Under the side deck of a 1,690 kg loaded floor vehicle, each front castor needs a mounting that makes up the height. 200 a year.
- Datum: the castor's swivel axis, at the top of its plate.
- Castor plate: 145 x 145 x 8, four 11 mm holes on 120 x 120, for M10. It must be supported over its full width.
- The deck's underside is 44 above the plate; the frame there is welded steel.
- Load: up to 870 kg for a moment, when one castor carries the whole front in a brake stop. The wheels trail 33 behind the axis, in any direction.
- A worn castor is changed from below, by one person with one key.

Filling 44 mm of height calls for a bridge, not a block. I bend 6 mm S235 into a U, 150 long, whose two upright walls are welded to the deck. The flat beside the castor's plate sees most: at 870 kg, with the trail, up to 6 kN acts 11 mm from a wall's middle. That is 66 N m over 900 mm³, or 73 MPa.

The outside width of 173 follows from the castor: the bends start at the edge of its 145 plate, so the plate lies on flat metal right across.

One person with one key means no loose nuts above. The four holes are therefore 12.5 wide, to centre M10 weld nuts, which also sit inside the flat between the bends. The edges of the holes are only 6 mm from the bends and would be drawn out of shape by them, so they are made after bending, in a jig.

CAD program (CadQuery, mm):

```python
"""Castor seat."""

import cadquery as cq

PLATE_T = 6
PLATE_R = 8
WING_Z = 250
WING_UNDER = WING_Z - PLATE_T
CASTOR_H = 200
CASTOR_PLATE = 145
CASTOR_PITCH = 120
WELD_HOLE = {5: 6, 8: 10.5, 10: 12.5}

x, high = CASTOR_PLATE / 2 + PLATE_R + PLATE_T, WING_UNDER - CASTOR_H
inside = (
    cq.Workplane("XY", origin=(0, 0, PLATE_T))
    .box(2 * (x - PLATE_T), 2 * 75, high - PLATE_T, centered=(True, True, False))
    .edges("|Y and <Z")
    .fillet(PLATE_R)
)
holes = (
    cq.Workplane("XY")
    .rarray(CASTOR_PITCH, CASTOR_PITCH, 2, 2)
    .circle(WELD_HOLE[10] / 2)
    .extrude(PLATE_T)
)
seat = (
    cq.Workplane("XY")
    .box(2 * x, 2 * 75, high, centered=(True, True, False))
    .edges("|Y and <Z")
    .fillet(PLATE_R + PLATE_T)
    .cut(inside)
    .cut(holes)
)

result = seat
```
